One small part should do two jobs on the palletizer, so that we stock a single item: 24 a year, two per machine.

First, it clamps the inner ring of a ball bearing on the end of a fixed axle. The ring has a 25 mm bore and is 32 mm outside; the rest of the bearing turns. The axle ends 0.8 mm below the ring's face and has an M8 thread in it.

Second, it keeps a 16 mm sliding feeler from dropping out of its plastic guide. The feeler also has an M8 thread in its end. An inductive switch with a range of 4 mm looks sideways at this part from 17 mm off the feeler's axis, and must see it when the feeler is down.

Both jobs ask for a thick washer, and the outside diameter has to suit both. At 31 mm it covers the bearing's inner ring from the 25 mm bore outward, yet stays inside the ring's 32 mm and so off the turning parts. On the feeler the same 31 mm overlaps the 16 mm hole by 7.5 all round, and its rim stands 1.5 mm from the switch, well within range.

The switch needs metal, preferably steel, so S235 serves both places. A 9 mm hole passes an M8 screw. With 6 mm of thickness the collar bridges from the screw's head to the bearing ring without dishing, and gives the switch an edge to see. It is turned and parted off from bar, then zinc plated.

The model, in FreeCAD:

```python
"""End collar."""

import FreeCAD as App
import Part
from FreeCAD import Vector

CLEAR = {4: 4.5, 5: 5.5, 6: 6.6, 8: 9, 10: 11, 12: 13.5, 16: 18}
COLLAR_T = 6

COLLAR_D = 31
d = COLLAR_D
bore = CLEAR[8]
length = COLLAR_T

collar = Part.makeCylinder(d / 2, length)
hole = Part.makeCylinder(bore / 2, length + 2, Vector(0, 0, -1))

result = collar.cut(hole)
Part.show(result)
```
